Along the right edge of a crawler's flat cover, one member must carry the lift's pivot plate and a towing lug, and pass their loads to the body.

Datum: cover's top face, machine's centre plane, front axle; x to the right, y backwards.
- Body threads M5 under the cover: x = 90, y = 128, 178, 228, 278.
- Cover threads M4: x = 90, y = 153, 253. A 4 mm dowel stands 5 mm up at x = 90, y = 203.
- Pivot plate on the plane x = 61: M5 at y = 248, 266, 296; 4 mm dowels at y = 257, 286. A rest goes there too, M5 at y = 140.
- Lug on the plane x = 99: M5 at y = 165, 214.
- All side fixings are at z = 6.
- Loads: 1 kN backwards at the lug, 28 mm above its screws; 37 N m on the pivot plate. When the crawler hangs by its lugs, 800 N at the same height and x = 102, 48° up from straight back.
- Wet, dirty, rinsed. 40 a year.

Two side planes 38 mm apart and a row of holes between them make this a flat bar. It is milled from 6061-T6 and anodised; the side threads are cut in a jig.

The bar is 12 mm thick. That leaves 3.5 mm of metal above and below the M5 side threads, which are 12 mm deep. It also lets the M5 heads sink 5.5 mm and still clamp on 6.5 mm.

The four long screws pass through rail and cover into the body, so the lug's 1 kN doesn't rest on the cover's own threads. It pulls 34 mm above the cover, and its tilting moment of 34 N m, over 150 mm between the end screws, adds only about 230 N. When the crawler hangs, the lug lifts with 590 N, 41 mm from the rail's inner edge. The screws stand 29 mm from that edge and take about 840 N between them, and the backward part adds 120 N. A single M5 screw is tightened to about 4 kN, so the rail stays down. The two M4 screws hold the rail to the cover alone, and the whole lid lifts off with the lift still on it.

Blind 4 mm holes take the pivot plate's dowels, and a 4.1 mm hole underneath drops over the cover's dowel. The front top edge has a 3 mm chamfer.

The model, in FreeCAD:

```python
"""Right rail. Here x points to the machine's left, so the rail lies at negative x; y and z start from the brief's datum."""

import FreeCAD as App
import Part
from FreeCAD import Vector

PLAY = 0.1
PITCH = {1.6: 0.35, 2.5: 0.45, 3: 0.5, 4: 0.7, 5: 0.8, 6: 1, 8: 1.25, 10: 1, 12: 1.5, 20: 1.5}  # M10, M12 and M20 are fine threads
CLEAR = {1.6: 1.8, 2.5: 2.9, 3: 3.4, 4: 4.5, 5: 5.5, 6: 6.6, 8: 9}
COUNTERBORE_D = 10
COUNTERBORE_DEEP = 5.5
DOWEL_D = 4
RAIL_SCREWS = [(90, y) for y in (128, 178, 228, 278)]
COVER_DOWELS = [(s * 90, 203) for s in (1, -1)]
DOWEL_DEEP = 7
RAIL_IN, RAIL_OUT, RAIL_T, RAIL_FRONT, RAIL_REAR, RAIL_NOSE = 61, 99, 12, 90, 310, 3
CHEEK_SCREWS = (248, 266, 296)
CHEEK_DOWELS = (257, 286)
TOW_SCREWS = (165, 214)
KEEPERS, KEEPER_HEAD = [(90, y) for y in (153, 253)], (8, 4.4)  # outside the seal between cover and body; hold the rail on the cover, so that the cover lifts off with the lift still on it
REST_Y = 140
SIDE_TAP = 12
X = Vector(1, 0, 0)
Z = Vector(0, 0, 1)


def at(origin, z=Z):
    """A place, by its origin and where its z axis points."""
    return App.Placement(Vector(*origin), App.Rotation(Z, z))


def half_section(points):
    """The face to revolve about z, from (diameter, z) corners."""
    corners = [Vector(d / 2, 0, z) for d, z in points]
    return Part.Face(Part.makePolygon(corners + corners[:1]))


def tapped_hole(d, depth, place):
    """A blind thread down -z, with the tap drill's run-out and point."""
    core, drilled = d - PITCH[d], depth + 1.7 * PITCH[d]
    section = half_section([(0, 0), (d, 0), (d, -depth), (core, -depth), (core, -drilled), (0, -drilled - 0.3 * core)])
    return section.revolve(Vector(0, 0, 0), Z, 360).transformed(place.toMatrix())


def dowel_hole(d, depth, place):
    """A blind hole down -z, with the drill's point."""
    section = half_section([(0, 0), (d, 0), (d, -depth), (0, -depth - 0.3 * d)])
    return section.revolve(Vector(0, 0, 0), Z, 360).transformed(place.toMatrix())


def counterbore_hole(d, head_d, head_deep, x, y):
    """A screw hole through the rail, with its head sunk in the top."""
    shank = Part.makeCylinder(d / 2, RAIL_T, Vector(x, y, 0))
    head = Part.makeCylinder(head_d / 2, head_deep, Vector(x, y, RAIL_T - head_deep))
    return shank.fuse(head)


def rail_side():
    corners = [(RAIL_FRONT, 0), (RAIL_REAR, 0), (RAIL_REAR, RAIL_T), (RAIL_FRONT + RAIL_NOSE, RAIL_T), (RAIL_FRONT, RAIL_T - RAIL_NOSE)]
    points = [Vector(RAIL_IN, y, z) for y, z in corners]
    return Part.Face(Part.makePolygon(points + points[:1]))


def make_left_rail():
    rail = rail_side().extrude(X * (RAIL_OUT - RAIL_IN))
    holes = [counterbore_hole(CLEAR[5], COUNTERBORE_D, COUNTERBORE_DEEP, x, y) for x, y in RAIL_SCREWS]
    holes += [counterbore_hole(CLEAR[4], KEEPER_HEAD[0], KEEPER_HEAD[1], x, y) for x, y in KEEPERS]
    holes += [tapped_hole(5, SIDE_TAP, at((RAIL_IN, y, RAIL_T / 2), -X)) for y in (*CHEEK_SCREWS, REST_Y)]
    holes += [tapped_hole(5, SIDE_TAP, at((RAIL_OUT, y, RAIL_T / 2), X)) for y in TOW_SCREWS]
    holes += [dowel_hole(DOWEL_D, DOWEL_DEEP, at((RAIL_IN, y, RAIL_T / 2), -X)) for y in CHEEK_DOWELS]
    holes.append(dowel_hole(DOWEL_D + PLAY, DOWEL_DEEP, at((*COVER_DOWELS[0], 0), -Z)))
    for hole in holes:
        rail = rail.cut(hole)
    return rail


result = make_left_rail().mirror(Vector(0, 0, 0), X)
Part.show(result)
```
